- Body of a solar model car that must look like a household bottle. It carries every other piece and is lifted in one hand. The car weighs about 110 g.
- Datum: middle plane x = 0, front axle at y = 0, rear positive, z = 0 at 75.5 mm above the floor.
- Two 3 mm axles turn in it at y = 0 and 162, z = −57. Tubes 6 mm across locate them, with ends 21.7 to 22.2 mm from the middle plane.
- A motor mount is glued on a flat rear face at y = 184, covering x = −6 to 14 and z = −38.5 to 1.5. Two 3 mm rods pass through at x = 4, z = −7 and −30, and hold mount and motor in place while the glue sets. They are then drawn, and hot melt fills their holes and keys the mount to the wall.
- A panel tilted 6° rests on foam pads at y = 153 and 169, about 67 and 68.5 mm above the datum.
- A cork plug, 25 mm tapering to 23 mm and 14 mm long, closes the front at y = −82.
- A drive belt runs at x = 32.3 to 33.7. Keep 5 mm off the floor.
- Worst load: 24 N at one axle hole.
- 20,000 a year, from a two-part mould.

A light, hollow body with a handle suits extrusion blow moulding, and HDPE stays tough at a 0.8 mm wall. The mould parts on x = 0. The walls of the handle opening slope 10° away from that plane, so both halves release.

The body is 50 mm wide and 137 mm high at the rear, which leaves just under 7 mm to the floor and over 7 mm to the belt. Crowned sides and 7 mm corners stiffen the thin wall. The label field is set back between two bands, and the step at the rear band gives the two pad heights that tilt the panel.

The neck is 26 mm outside with a 1 mm wall. Its 24 mm bore squeezes the 25 mm plug by 4 %.

Axle and rod holes are 3.3 mm, drilled after moulding in one jig so that the axles stay parallel. At 24 N the hole edge carries 24 / (3 × 0.8) = 10 MPa, below HDPE's yield. Local buckling of the wall needs a test.

CAD program (build123d, mm):

```python
"""Jug."""

import functools
import math
from build123d import *

WHEELBASE = 162
AXLE_D = 3
AXLE_L = 95
AXLE_HOLE_D = 3.3
WHEEL_D = 37
AXLE_Z = WHEEL_D / 2
JUG_Z = 75.5
JUG_WALL = 0.8
NECK_WALL = 1  # the neck is pinched, not stretched, and keeps the parison's wall round the blow pin
SEAM_W = 0.5  # the mould's parting line
SEAM_H = 0.15
JUG_CORNER_R = 7
SIDE_CROWN = 8  # angle by which the crowned sides lean in where the corners begin
TOP_CROWN = 7
SHOULDER_Y = -12
SHOULDER_BLEND = 5
BASE_Y = 184  # the base is flat
BASE_R = 6
JUG_ROWS = [  # y, half width, half height
    (SHOULDER_Y, 25, 63.5),  # shoulder band
    (7, 25, 64.5),
    (10, 22.5, 62),  # label field
    (157, 22.5, 67),
    (160, 25, 68.5),  # base band
    (BASE_Y, 25, 68.5),
]
STEP_R = 2
COLLAR_Y = -41
COLLAR_SEAT_D = 38
COLLAR_D = 36
COLLAR_L = 2
BEAD_Y = -52
BEAD_D = 31
BEAD_L = 3
NECK_Y = -58
NECK_D = 26
NECK_R = 1.5
MOUTH_Y = -82
THREAD_D = 28.4
THREAD_PITCH = 25.4 / 6
THREAD_TURNS = 3
THREAD_R = 1.7
THREAD_WALL = 0.7  # the skin stretches into the thread
THREAD_Y = -75
THREAD_RUN_OUT = 0.125  # turns
HANDLE_W = 21
HANDLE_EDGE_R = 4
RECESS_FROM = 74
RECESS_TO = 144
RECESS_Z = 29
RECESS_R = 7
RECESS_ROOT_R = 5
WINDOW_FROM = 72
WINDOW_TO = 148
WINDOW_Z = 35.5
WINDOW_H = 23
WINDOW_DRAFT = 10
BELT_X = 33
BELT_W = 1.4
PINION_FLANGE_GAP = 0.3  # to the belt
MOUNT_T = 3
MOTOR_D = 20
MOTOR_FLATS = 15
SHAFT_OUT = 11.5
MOTOR_AT = (BELT_X + BELT_W / 2 + PINION_FLANGE_GAP - SHAFT_OUT, BASE_Y + 2 * MOUNT_T + MOTOR_FLATS / 2, 57)
PILOT_X = 4
PILOT_PITCH = MOTOR_D + AXLE_D
PILOT_ZS = [MOTOR_AT[2] + side * PILOT_PITCH / 2 for side in (1, -1)]


def between(a, b, share):
    return tuple(u + (v - u) * share for u, v in zip(a, b))


def jug_section(y, half_w, half_h, corner):
    """Section across the jug: crowned sides, top and bottom, joined by round corners."""
    sa, ca = math.sin(math.radians(SIDE_CROWN)), math.cos(math.radians(SIDE_CROWN))
    sb, cb = math.sin(math.radians(TOP_CROWN)), math.cos(math.radians(TOP_CROWN))
    w, h = half_w - corner * (ca - sb), half_h - corner * (cb - sa)
    det = (1 - ca) * (1 - cb) - sa * sb
    side_r, top_r = (w * (1 - cb) - h * sb) / det, (h * (1 - ca) - w * sa) / det
    sx, sz = half_w - side_r * (1 - ca), side_r * sa
    tx, tz = top_r * sb, half_h - top_r * (1 - cb)
    cx, cz = sx - corner * (ca - math.sqrt(0.5)), sz - corner * (sa - math.sqrt(0.5))
    half = [(sx, -sz), (half_w, 0), (sx, sz), (cx, cz), (tx, tz), (0, half_h), (-tx, tz), (-cx, cz)]
    points = [(s * x, y, s * z) for s in (1, -1) for x, z in half]
    points.append(points[0])
    return Face(Wire([Edge.make_three_point_arc(*points[k:k + 3]) for k in range(0, len(points) - 1, 2)]))


def edges_at_y(part, y):
    return [e for e in part.edges() if all(abs((e @ t).Y - y) < 1e-3 for t in (0, 0.5, 1))]


def handle_creases(part):
    """The sharp edges that the recesses and the window leave on both sides of the handle."""
    normals = {}
    for face in part.faces():
        for edge in face.edges():
            if edge.center().Y > 0 and abs(edge.center().X) > 1:
                normals.setdefault(edge, []).append(face.normal_at(edge @ 0.5))
    return [edge for edge, pair in normals.items() if len(pair) == 2 and pair[0].get_angle(pair[1]) > 10]


def handle_recess(inset):
    """The recess on the +x side of the handle: bevelled at 45 degrees, open to the top."""
    depth = HANDLE_W
    grow = depth + inset * (math.sqrt(2) - 1)
    with BuildPart() as recess:
        with BuildSketch(Plane.YZ.offset(HANDLE_W / 2 - inset + depth)):
            with Locations(((RECESS_FROM + RECESS_TO) / 2, RECESS_Z - grow)):
                RectangleRounded(RECESS_TO - RECESS_FROM + 2 * grow, JUG_Z + 2 * grow, RECESS_R + grow, align=(Align.CENTER, Align.MIN))
        extrude(amount=-depth, taper=45)
        fillet(recess.faces().sort_by(Axis.X)[0].edges(), RECESS_ROOT_R + inset)
    return recess.part


def handle_window(inset):
    """The +x half of the opening under the handle; its wall slopes away from the parting."""
    depth = JUG_ROWS[-1][1]
    grow = 2 * (inset + depth * math.tan(math.radians(WINDOW_DRAFT)))
    with BuildPart() as window:
        with BuildSketch(Plane.YZ.offset(depth)):
            with Locations(((WINDOW_FROM + WINDOW_TO) / 2, WINDOW_Z)):
                SlotOverall(WINDOW_TO - WINDOW_FROM + grow, WINDOW_H + grow)
        extrude(amount=-depth, taper=WINDOW_DRAFT)
    return window.part


def jug_neck(inset, mouth_y):
    """Conical collar, bead and threaded neck."""
    wall, thread_wall = (NECK_WALL, THREAD_WALL) if inset > 0 else (inset, inset)
    bends = [(COLLAR_D, COLLAR_Y - COLLAR_L), (BEAD_D, BEAD_Y), (BEAD_D, BEAD_Y - BEAD_L), (NECK_D, NECK_Y)]
    corners = [(COLLAR_D, COLLAR_Y + COLLAR_L), *bends, (NECK_D, mouth_y)]
    steps = round(24 * THREAD_TURNS)
    path = []
    for k in range(steps + 1):
        turn = THREAD_TURNS * k / steps
        sunk = max(0, 1 - min(turn, THREAD_TURNS - turn) / THREAD_RUN_OUT) ** 2
        r = THREAD_D / 2 - THREAD_R - THREAD_R * sunk
        path.append((-r * math.sin(math.tau * turn), THREAD_Y + THREAD_PITCH * turn, -r * math.cos(math.tau * turn)))
    with BuildPart() as neck:
        with BuildSketch() as profile:
            Polygon((0, mouth_y), *[(d / 2 - wall, y + wall / 4 * (y in (NECK_Y, BEAD_Y - BEAD_L))) for d, y in corners[::-1]], (0, corners[0][1]), align=None)
            fillet(profile.vertices().filter_by_position(Axis.Y, NECK_Y, COLLAR_Y), NECK_R)
        revolve(axis=Axis.Y)
        with BuildLine() as helix:
            Spline(*path)
        with BuildSketch(Plane(helix.line @ 0, z_dir=helix.line % 0)):
            Circle(THREAD_R - thread_wall)
        sweep(path=helix.line)
    return neck.part


@functools.cache
def jug_body(inset, mouth_y):
    """The jug as a solid: its outside, or with an inset of one wall the room inside it."""
    seat_r = COLLAR_SEAT_D / 2 - inset
    shoulder_y, base_y = SHOULDER_Y + inset / 2, BASE_Y - inset
    rows = [({SHOULDER_Y: shoulder_y, BASE_Y: base_y}.get(y, y), w - inset, h - inset, JUG_CORNER_R - inset) for y, w, h in JUG_ROWS]
    seat = (COLLAR_Y + inset / 2, seat_r, seat_r, seat_r)
    ahead = between(rows[0], seat, SHOULDER_BLEND / math.dist(rows[0][:3], seat[:3]))
    behind = between(rows[0], rows[1], SHOULDER_BLEND / math.dist(rows[0][:3], rows[1][:3]))
    blend = [between(between(ahead, rows[0], k / 4), between(rows[0], behind, k / 4), k / 4) for k in range(5)]
    with BuildPart() as body:
        loft([jug_section(*row) for row in (seat, ahead)], ruled=True)  # shoulder
        loft([jug_section(*row) for row in blend])
        loft([jug_section(*row) for row in (behind, *rows[1:])], ruled=True)  # bands and label field
        fillet(edges_at_y(body, base_y), BASE_R - inset)
        fillet([e for row in rows[1:-1] for e in edges_at_y(body, row[0])], STEP_R)
        for cutter in (handle_recess(inset), handle_window(inset)):
            add([cutter, cutter.mirror(Plane.YZ)], mode=Mode.SUBTRACT)
        fillet(handle_creases(body.part), HANDLE_EDGE_R - inset)
        add(jug_neck(inset, mouth_y))
    return body.part


def jug_outside(mouth_y):
    """The body with the seam that the mould leaves from the neck to the base's edge, and round the handle's opening."""
    with BuildPart() as seam:
        with BuildSketch(Plane.YZ):
            with Locations((NECK_Y, 0)):
                Rectangle(BASE_Y - BASE_R - NECK_Y, 2 * JUG_Z, align=(Align.MIN, Align.CENTER))
        extrude(amount=SEAM_W / 2, both=True)
        add(jug_body(-SEAM_H, mouth_y), mode=Mode.INTERSECT)
    with BuildPart() as outside:
        add(jug_body(0, mouth_y))
        add(seam.part)
    return outside.part


with BuildPart() as jug:
    add(jug_outside(MOUTH_Y))
    add(jug_body(JUG_WALL, MOUTH_Y - JUG_WALL), mode=Mode.SUBTRACT)
    with BuildSketch(Plane.YZ):
        with Locations((0, AXLE_Z - JUG_Z), (WHEELBASE, AXLE_Z - JUG_Z)):
            Circle(AXLE_HOLE_D / 2)
    extrude(amount=AXLE_L / 2, both=True, mode=Mode.SUBTRACT)
    with BuildSketch(Plane.XZ.offset(-BASE_Y)):
        with Locations(*[(PILOT_X, z - JUG_Z) for z in PILOT_ZS]):
            Circle(AXLE_HOLE_D / 2)
    extrude(amount=2 * JUG_WALL, mode=Mode.SUBTRACT)

result = jug.part
```
